The load on a fork truck leans against a frame of upright and level flat bars. Low down on each side, a short piece has to tie the frame's outer upright to the post that is bolted to the fork carriage.

- Between the post's outer face and the upright's inner face there are 58 mm, both faces upright and parallel.
- The upright is 50 mm deep in the direction of the forks and 10 mm thick. The post covers the same depth.
- A 3,000 kg pack, leaning back by 4°, presses rearward with 3,000 × 9.81 × sin 4° = 2.1 kN, half of it on each side.
- Sideways knocks from packs are possible.
- It is seen from the front, indoors.

The quantity is 120 a year.

A piece of flat bar, 50 x 10 mm, sawn to 58 mm and welded at both ends, bridges the gap. S235 welds easily and is strong enough.

The bar lies flat, with its 50 mm in the direction of the forks, because the pack presses that way. About 1,030 N on a lever of 58 mm gives 60 N·m; on 10 × 50² / 6 = 4,170 mm³ that is 14 MPa. Its depth equals the upright's, so both edges end flush and the weld runs along the full width.

Sideways knocks only push or pull along its length. It has no holes and no bends, so a saw cut is all the forming it gets before welding and painting.

The part in build123d (millimetres):

```python
"""Backrest strut."""

import math
from build123d import *

BAR_HALF = 390
REST_HALF = 470
REST_BAR = (50, 10)
REST_POST_T = 12


def outline(*corners, on=Plane.XY):
    """A face through corners (u, v), or (u, v, radius) where they are rounded."""
    points, runs = [Vector(c[0], c[1]) for c in corners], []
    for k, (corner, here) in enumerate(zip(corners, points)):
        if len(corner) < 3 or not corner[2]:
            runs.append([here])
            continue
        back, onward = (points[k - 1] - here).normalized(), (points[(k + 1) % len(points)] - here).normalized()
        half = math.acos(back.dot(onward)) / 2
        reach, rise = corner[2] / math.tan(half), corner[2] / math.sin(half) - corner[2]
        runs.append([here + back * reach, here + (back + onward).normalized() * rise, here + onward * reach])
    edges = []
    for run, following in zip(runs, runs[1:] + runs[:1]):
        if len(run) == 3:
            edges.append(Edge.make_three_point_arc(*run))
        if (following[0] - run[-1]).length > 1e-6:
            edges.append(Edge.make_line(run[-1], following[0]))
    face = Face(Wire(edges))
    return on * (face if face.normal_at().Z > 0 else -face)


def panel(u0, u1, v0, v1, radius=0, on=Plane.XY):
    return outline((u0, v0, radius), (u1, v0, radius), (u1, v1, radius), (u0, v1, radius), on=on)


def centred(size, at=(0, 0), radius=0, on=Plane.XY):
    return panel(at[0] - size[0] / 2, at[0] + size[0] / 2, at[1] - size[1] / 2, at[1] + size[1] / 2, radius, on)


with BuildPart() as strut:
    extrude(centred(REST_BAR), REST_HALF - REST_BAR[1] - BAR_HALF - REST_POST_T)

result = strut.part
```
